- 12,000 a year, for the underside of a small indoor quadcopter's tail. Datum: craft centre, ground at z = 0, tail toward +y; mm.
- It closes the tail from below, holds a USB-C board and props the tail on the ground.
- The frame's rim above, at z 18.5, is 31.2 wide up to y 58 and narrows to 16.6 at y 68.
- Two M2 screws from below at (±11.2, 56.8), heads at z 11.8. Guard lugs, 4.2 across, lie about these screws between z 13 and 18.5; their necks, 2.6 wide, come in aslant from both sides and cross the tail's side walls between y 54 and 57.1.
- The belly ends at y 45.5. Duct bores of radius 27 stand about (±36, 32.5).
- USB-C shell 8.9 x 3.2, mouth at y 68, centre at z 16.8. Its board's underside is at z 14.4, with 1.4 mm screws at (±6.5, 63.2).
- Worst load: 56 N when the craft lands tail first.

Landing on the tail asks for toughness more than stiffness, so this is PA6, injection moulded with 1 mm walls.

The upper part is a shallow tray that follows the frame's rim. Its floor is 1.2 mm thick and takes the screw heads at z 11.8. From there a hollow fin runs down to the ground. A groove 6.8 mm wide splits its rear into two prongs, which spread the contact to about 15 mm across. The fin's rear slopes 38° from upright, so it slides backward over an edge instead of catching. Its front leans only 16°, and with friction above 0.29 it can't ride up: an edge met while sliding forward can catch it.

The USB-C notch is 9.2 mm wide, 0.3 more than the shell, and open at the top. The ways for the guard lugs are open at the top too, so the mould's core forms them all and no slide is needed. Two 2.8 mm bosses with 1.1 mm pilot holes carry the board, which is screwed from above before the tail is closed.

CAD program (FreeCAD, mm):

```python
"""Tail skid."""

import math
import FreeCAD as App
import Part
from FreeCAD import Vector

ROTOR_X, ROTOR_Y = 36, 32.5
DUCT_R = 27
WALL = 1.0
DRAFT = 0.6
GAP = 0.1  # between mouldings that butt
PLAY = 0.3  # between mouldings that pass each other
SEAM_Z = 18.5  # the frame lies above it; guards, belly and tail skid below
SIDES = (1, -1)
M2_CLEAR = 2.2
SMALL_PILOT = 1.1
SMALL_BOSS = 2.8
TAIL_SCREW = (11.2, 56.8)
LEDGE_Z, LEDGE_TOP = 11.8, 13  # the six service screws clamp a ledge and a guard's lug to the frame
TAIL_Y, TAIL_X, TAIL_END_X, TAIL_CORNER_Y = 68, 15.6, 8.3, 58
THIN_BOARD = 0.8
BELLY_END_Y = 45.5
FIN_FACETS = [((0, 45.8, LEDGE_Z), (4.6, 45.8, LEDGE_Z), (0, 49.2, 0)), ((0, 49.2, 0), (4.6, 49.2, 0), (0, 58.5, 0)),
              ((0, 58.5, 0), (7, 58.5, 0), (0, 67.8, LEDGE_Z)), ((8.5, 48, LEDGE_Z), (8.5, 60, LEDGE_Z), (7.3, 58.5, 0)),
              ((4.6, 45.8, LEDGE_Z), (8.5, 48.8, LEDGE_Z), (4.6, 49.2, 0))]
FIN_GROOVE, FIN_GROOVE_X = [(53.2, -0.2), (57.6, 1.8), (66.4, 10.6), (66.4, -1), (53.2, -1)], 3.4
USB_W = 8.9
USB_H = 3.2
USB_Z = SEAM_Z - GAP - USB_H / 2
USB_VENT = (3.6, 2.2)
PORT_BOARD_Z = USB_Z - USB_H / 2 - THIN_BOARD
PORT_SCREW = (6.5, 63.2)


def outline(points, grow=0):
    """The corners of a polygon, grown all round."""
    corners = [Vector(x, y, 0) for x, y in points]
    before, after = corners[-1:] + corners[:-1], corners[1:] + corners[:1]
    turn = math.copysign(1, sum(p.cross(b).z for p, b in zip(corners, after)))
    grown = []
    for a, p, b in zip(before, corners, after):
        u, v = (p - a).normalize(), (b - p).normalize()
        k = turn * grow / (1 + u.dot(v))
        grown.append((p.x + k * (u.y + v.y), p.y - k * (u.x + v.x)))
    return grown


def whole(half):
    """A symmetric outline from its +x half."""
    return [*half, *((-x, y) for x, y in reversed(half))]


def polygon(corners):
    return Part.makePolygon([*corners, corners[0]])


def upright(points, z0, z1, grow=0, taper=0):
    """A plan, extruded from z0 to z1; it narrows toward z1."""
    start = [Vector(x, y, z0) for x, y in outline(points, grow)]
    end = [Vector(x, y, z1) for x, y in outline(points, grow - lean(abs(z1 - z0), taper))]
    return Part.makeLoft([polygon(start), polygon(end)], True, True)


def across(points, x0, x1, grow=0):
    """A side outline (y, z), extruded from x0 to x1."""
    side = polygon([Vector(x0, y, z) for y, z in outline(points, grow)])
    return Part.Face(side).extrude(Vector(x1 - x0, 0, 0))


def block(x0, x1, y0, y1, z0, z1):
    return Part.makeBox(x1 - x0, y1 - y0, z1 - z0, Vector(x0, y0, z0))


def post(x, y, d, z0, z1, taper=0):
    """A round boss or hole from z0 to z1, of diameter d at z1; it widens toward z0."""
    base, h = Vector(x, y, z0), z1 - z0
    return Part.makeCone(d / 2 + lean(h, taper), d / 2, h, base) if taper else Part.makeCylinder(d / 2, h, base)


def pair(shape):
    return [shape, shape.mirror(Vector(0, 0, 0), Vector(1, 0, 0))]


def faceted(stock, facets, wall=0):
    """Stock, trimmed round its middle by flat facets of three corners each, mirrored on the -x side; with a wall, the room inside them."""
    inside = stock.BoundBox.Center
    body = stock
    for facet in facets:
        for side in SIDES:
            a, b, c = (Vector(side * x, y, z) for x, y, z in facet)
            normal = (b - a).cross(c - a).normalize()
            normal = normal * math.copysign(1, normal.dot(a - inside))
            if side > 0 or abs(normal.x) > 1e-6:
                body = body.cut(Part.makeCylinder(100, 100, a - normal * wall, normal))
    return body


def lean(height, angle=DRAFT):
    return height * math.tan(math.radians(angle))


def ducts(wall=0):
    """The bores round the rear propellers."""
    top = 32
    r0, r1 = (DUCT_R + wall + lean(SEAM_Z - z) for z in (0, top))
    return [Part.makeCone(r0, r1, top, Vector(side * ROTOR_X, ROTOR_Y, 0)) for side in SIDES]


def tail_body(wall=0):
    """The tail skid's outside; with a wall, the room inside."""
    start = BELLY_END_Y + GAP - 2 * wall
    plan = upright(whole([(TAIL_X, 40), (TAIL_X, TAIL_CORNER_Y), (TAIL_END_X, TAIL_Y)]), SEAM_Z + wall, -2, grow=-wall, taper=DRAFT)
    body = plan.common(block(-20, 20, start, 70, LEDGE_Z + 1.2 * wall, 30))
    body = body.cut(ducts(wall))
    fin = faceted(block(-10, 10, 40, 70, -1, LEDGE_Z + 1.2 * wall), FIN_FACETS, wall).common(plan)
    fin = fin.cut(across(FIN_GROOVE, -FIN_GROOVE_X - wall, FIN_GROOVE_X + wall, wall))
    return body.fuse(fin).removeSplitter()


tail = tail_body().cut(tail_body(WALL))
tail = tail.cut(pair(block(TAIL_X - 2.4, 20, 52.2, TAIL_CORNER_Y - 0.4, LEDGE_TOP, 20)))  # way for the guards' lugs
tail = tail.cut(pair(post(*TAIL_SCREW, M2_CLEAR, LEDGE_Z - 0.5, SEAM_Z)))

usb_w, usb_h = USB_W + PLAY, USB_H + 4 + PLAY
usb = block(-usb_w / 2, usb_w / 2, TAIL_Y - 1.5, TAIL_Y + 1, USB_Z + 2 - usb_h / 2, USB_Z + 2 + usb_h / 2)
usb = usb.makeFillet(USB_H / 2, [e for e in usb.Edges if e.BoundBox.YLength > 1])
vent_z = USB_Z - USB_H / 2
vent = block(-USB_VENT[0] / 2, USB_VENT[0] / 2, TAIL_Y - 1.5, TAIL_Y + 1, vent_z - USB_VENT[1], vent_z + USB_VENT[1])
tail = tail.cut(usb).cut(vent)

# bosses of the port board
tail = tail.fuse(pair(post(*PORT_SCREW, SMALL_BOSS, 0, PORT_BOARD_Z, DRAFT).common(tail_body(WALL / 2)))).removeSplitter()
tail = tail.cut(pair(post(*PORT_SCREW, SMALL_PILOT, PORT_BOARD_Z - 3.8, SEAM_Z)))

result = tail.removeSplitter()
Part.show(result)
```
